Four identical washers are wanted for each cart, two on each drive axle, to clamp bearings, sleeves and reducer along it. Datum: the axle's centre line and the face that the plate presses on.

- Outer end: it presses on a bearing's inner ring, bore 90, whose face reaches 106 across. A cover closes the space 12 mm beyond that face.
- Inner end: it presses on a hollow shaft, bore 80, outside 110.
- In both places the axle stops short of the face, and has two M10 threads at ±20 from the centre.
- In a tight turn the wheel may pull along the axle with 20 kN.
- The plate turns with the axle, in grease at the outer end.
- 240 a year.

One plate has to suit two faces. At 104 across it covers most of the inner ring's face, yet stays inside its 106, so it can't touch the rollers. It also rests well on the hollow shaft.

The cover leaves only 12 mm. A plate 10 thick fits if no screw head stands proud, so both holes are countersunk for M10.

The screws sit at 20 from the centre and the load comes in near the rim, so the plate bends most along the line through both screws. Of the 20 kN, half acts on each side of that line, at a lever of 30 mm. Over roughly 1,150 mm³ that is about 260 MPa. The screws have to clamp harder than the wheel pulls: at 15 kN each they bend the plate to about 390 MPa. Normalised C45 yields near 300 and would stay bent, so the plate must be made of 42CrMo4, quenched and tempered, which yields at 550 or more in bar of this size.

It is turned from a sawn disc, which gives true faces, then drilled and blackened. Paint would creep under the clamp load.

The part in FreeCAD (millimetres):

```python
"""End plate."""

import FreeCAD as App
import Part
from FreeCAD import Vector

CLEAR = {3: 3.2, 4: 4.5, 5: 5.5, 6: 6.6, 8: 9, 10: 11, 12: 13.5, 16: 17.5, 20: 22}  # clearance holes for metric screws, by screw size
COUNTERSINK = 2.24  # ISO 10642 head, in screw diameters
CAP_D = 104
CAP_T = 10
CAP_SCREWS = [(0, -20), (0, 20)]


def broken(points):
    """A turned outline (radius, z); a third number chamfers that corner."""
    out = []
    for before, (r, z, *size), after in zip(points[-1:] + points, points, points[1:] + points):
        corner = Vector(r, 0, z)
        ways = [(Vector(p[0], 0, p[1]) - corner).normalize() * size[0] for p in (before, after)] if size else [Vector()]
        out += [corner + way for way in ways]
    return out


END_PLATE = broken([(0, 0), (CAP_D / 2, 0, 0.5), (CAP_D / 2, CAP_T, 1), (0, CAP_T)])


def half_section(points):
    return Part.Face(Part.makePolygon(points + points[:1]))


def countersunk(shape, d, spots, top):
    head = COUNTERSINK * d / 2
    for x, y in spots:
        shape = shape.cut(Part.makeCylinder(CLEAR[d] / 2, top + 2, Vector(x, y, -1)))
        # 90 degree countersink: as deep as its radius
        shape = shape.cut(Part.makeCone(0, head, head, Vector(x, y, top - head)))
    return shape


plate = half_section(END_PLATE).revolve(Vector(0, 0, 0), Vector(0, 0, 1), 360)
plate = countersunk(plate, 10, CAP_SCREWS, CAP_T)

result = plate.removeSplitter()
Part.show(result)
```
